- Idle wheel of a sewer tool; it rolls on the pipe wall beside a flat steel rail.
- Datum: the wheel's axis and the rail's side face.
- It turns on a fixed steel sleeve of 13.7 mm, with 17.3 mm between the rail's face and the sleeve's end flange of 17 mm.
- The rail's outer edge lies 24 mm from the axis, and must stay about 10 mm off the wall.
- In the smallest pipe there is room for a radius of 40 mm.
- Load up to 580 N for a moment, if one wheel carries the tool up a pipe joint; speed up to 0.6 m/s.
- Always wet with gritty sewage; nobody will grease it.
- 640 a year, with no budget for a mould.

With no grease and constant water, the wheel itself has to be the bearing. Acetal runs wet on steel and takes up little water. At 580 N the bore carries about 580/(14 × 16) = 2.6 MPa, which acetal stands for the moment of a climb. Without a mould, each wheel is turned from rod in two chuckings.

A diameter of 70 mm puts the tread 11 mm outside the rail. The bore is 14 mm, leaving 0.3 mm of play on the sleeve so that fine grit can wash through. The overall width of 17 mm leaves another 0.3 mm endways.

Of that width, 1 mm is a boss of 24 mm diameter on the rail side. It keeps the rim from rubbing on the plate. Both tread corners are rounded to 4 mm, because the pipe's curve loads the outer corner first. The bore has 0.5 mm lead-ins at both ends.

CAD program (CadQuery, mm):

```python
"""Wheel."""

import cadquery as cq

LEAD = 0.5
WHEEL_D, WHEEL_W, WHEEL_EDGE = 70, 16, 4
WHEEL_BOSS_D, WHEEL_BOSS = 24, 1  # keeps the rim off the rail
WHEEL_BORE = 14


def half_section(points):
    """The face of (radius, z) points that a turned piece is revolved from."""
    return cq.Workplane("XZ").polyline(points).close()


bore, top = WHEEL_BORE / 2, WHEEL_BOSS + WHEEL_W
wheel = (
    half_section([(bore + LEAD, 0), (WHEEL_BOSS_D / 2, 0), (WHEEL_BOSS_D / 2 + WHEEL_BOSS, WHEEL_BOSS), (WHEEL_D / 2, WHEEL_BOSS),
                  (WHEEL_D / 2, top), (bore + LEAD, top), (bore, top - LEAD), (bore, LEAD)])
    .revolve(360, (0, 0), (0, 1))
    .edges("%CIRCLE")
    .edges(cq.selectors.RadiusNthSelector(-1))
    .fillet(WHEEL_EDGE)
)

result = wheel
```
